- Links a road wheel of a tracked robot to its pivot and its spring damper.
- Datum: the pivot's axis, and the outer face of the side frame. The pivot is a steel boss, 38 across, standing 3 to 37 outboard.
- The wheel's axle has a 20 mm spigot, 95.1 ahead and 30.9 below. The damper's pin, of stainless steel 304, has a 16 mm shank, 10.8 ahead and 50.9 above. Both have shoulders 14 outboard.
- The wheel's middle is 62 outboard and its inner face 43.
- The damper runs aft from its pin. Its spring seat, 36 across and centred 22 outboard, begins 25 behind the pin.
- The arm swings from 6° (wheel down) to 23° (wheel up).
- At the upper stop the wheel pushes up with 960 N and the damper forward with 1,870 N.
- Mud, water and grit; 800 a year.

All three joints can sit in one flat plate, so the arm is a bell crank, laser-cut from 12 mm S355. Boss, axle and pin are welded into holes 0.3 mm larger than they are, and the arm is then painted. The pin is welded with 309L wire, since it joins stainless to plain steel.

Twist matters most, because the wheel runs 54 mm outboard of the plate's middle: 960 N × 0.054 m = 52 N m. At the narrowest width of 38 mm this gives about 35 MPa of shear. The plate tapers from 54 mm round the pivot to that width at the axle.

The crank is 34 mm wide right down to its root. The spring seat overlaps the plate's plane, and a wider root would meet it at the lower stop. Bending at the boss is 1,870 N × 33 mm over 2,312 mm³, or 27 MPa. Two 8 mm fillets ease the corners between crank and arm.

The part in build123d (millimetres):

```python
"""Arm. A bell crank about the origin: the wheel leads and the damper lies behind, so no pivot stands in the track's ramp.

x runs forward and y up from the pivot's axis, and z to the robot's right: z = 0 is a right-hand arm's inner face, 2 outboard of the side frame's outer face, and a left-hand arm's outer face, 14 outboard."""

import math
from build123d import *

ARM_L = 100
ARM_DROOP = 18
CRANK_L = 52
CRANK_LEAN = 12
CRANK_W = 34  # no wider at its root, so that the damper's spring seat passes it at the rebound stop
ARM_T = 12
BOSS_D = 38
AXLE_AT = (ARM_L * math.cos(math.radians(ARM_DROOP)), -ARM_L * math.sin(math.radians(ARM_DROOP)))
CRANK_AT = (CRANK_L * math.sin(math.radians(CRANK_LEAN)), CRANK_L * math.cos(math.radians(CRANK_LEAN)))
PIN_SHANK = 16


def polar(r, degrees):
    return (r * math.cos(math.radians(degrees)), r * math.sin(math.radians(degrees)))


def tangents(circles):
    """For a band laid anticlockwise round circles (centre, radius): the bearing of its outward normal as it leaves each."""
    pairs = zip(circles, circles[1:] + circles[:1])
    return [math.degrees(math.atan2(q[1] - p[1], q[0] - p[0]) - math.acos((r - s) / math.dist(p, q))) for (p, r), (q, s) in pairs]


def band(circles, grow=0):
    """The area inside a band laid anticlockwise round circles (centre, radius)."""
    leave, edges = tangents(circles), []
    on = lambda k, a: Vector(circles[k][0]) + Vector(polar(circles[k][1] + grow, a))
    for k in range(len(circles)):
        wrap = (leave[k] - leave[k - 1]) % 360
        edges.append(Edge.make_three_point_arc(on(k, leave[k - 1]), on(k, leave[k - 1] + wrap / 2), on(k, leave[k])))
        edges.append(Edge.make_line(on(k, leave[k]), on((k + 1) % len(circles), leave[k])))
    return Face(Wire(edges))


def holes(points, d):
    """Round holes in the open sketch."""
    with Locations(*points):
        Circle(d / 2, mode=Mode.SUBTRACT)


with BuildPart() as arm:
    with BuildSketch() as plate:
        add(band([((0, 0), 27), (AXLE_AT, 19)]))
        add(band([((0, 0), CRANK_W / 2), (CRANK_AT, CRANK_W / 2)]))
        fillet(plate.vertices().sort_by_distance(Vector(CRANK_AT) / 2)[:2], 8)
        holes([(0, 0)], BOSS_D + 0.3)
        holes([AXLE_AT], 20.3)
        holes([CRANK_AT], PIN_SHANK + 0.3)
    extrude(amount=ARM_T)

result = arm.part
```
